One plain bearing is to serve two shafts in our unit, two bearings each, so we need 160 a year.

Both shafts are ground stainless, 5.97 mm. Both housings offer 8.5 mm reamed seats, three of the four with a 0.4 mm chamfer at the mouth. Datum is the face round that mouth. Inward, the bearing must end within 8.1 mm, where a shaft seal may stand. Outward, the next turning part runs 1 to 1.25 mm away, inside a 12.2 mm bore in the tightest place.

One shaft only swings 10 degrees under a few newtons. The other is a hand-turned screw, about a turn a second. It leans on the outer bearing's end with 50 N, through a 12 mm washer. If someone forces it against a stop, 1.3 kN comes for a moment, at worst through a collar 11.5 mm across with 0.3 mm chamfers. No oil; partly in vacuum, room temperature, never baked.

Slow turning without oil, at room temperature, is work for acetal. It is turned, seat and bore in one chucking so that they run true.

The outside is 8.58 mm, a press of 0.04 mm a side in the 8.5 mm seat. Pressing squeezes the bore by up to the same 0.08 mm, so it is made 6.1 mm and still leaves the 5.97 mm shaft about 0.05 mm of play. The seat part is 8 mm long, which stops short of the seal.

A flange, 12 mm across and 1 mm thick, takes the end thrust and fits the narrowest gap. Forced against the stop, 1.3 kN passes where collar and seat overlap, from 9.3 to 10.9 mm across: 1,300 / 25.4 = about 51 MPa. That is high for acetal and acceptable only as a brief overload; the normal 50 N, spread by the washer, gives about 1 MPa.

CAD program (OpenSCAD, mm):

```openscad
// Shaft bush. Its flange is shut in between the housing and the next turning part.

$fn = 96;

PLASTIC_PRESS = 0.04;
SHAFT_D = 6;
GLAND_D = 8.5;
BUSH_L = 8;
BUSH_FLANGE = 1;
BUSH_PLAY = 0.1;  // most of it is lost when the bush is pressed in

FLANGE_D = 12;
LEAD_IN = 0.3;      // chamfers at the flange end of the bore and the outer tip
BORE_CHAMFER = 0.2; // chamfer at the tip end of the bore


module bush_profile(bore, outside, flange, length) {
    inside = (bore + BUSH_PLAY) / 2;
    polygon([
        [inside, -BUSH_FLANGE + LEAD_IN],
        [inside + LEAD_IN, -BUSH_FLANGE],
        [flange / 2, -BUSH_FLANGE],
        [flange / 2, 0],
        [outside / 2, 0],
        [outside / 2, length - LEAD_IN],
        [outside / 2 - LEAD_IN, length],
        [inside + BORE_CHAMFER, length],
        [inside, length - BORE_CHAMFER]
    ]);
}


rotate_extrude()
    bush_profile(SHAFT_D, GLAND_D + 2 * PLASTIC_PRESS, FLANGE_D, BUSH_L);
```
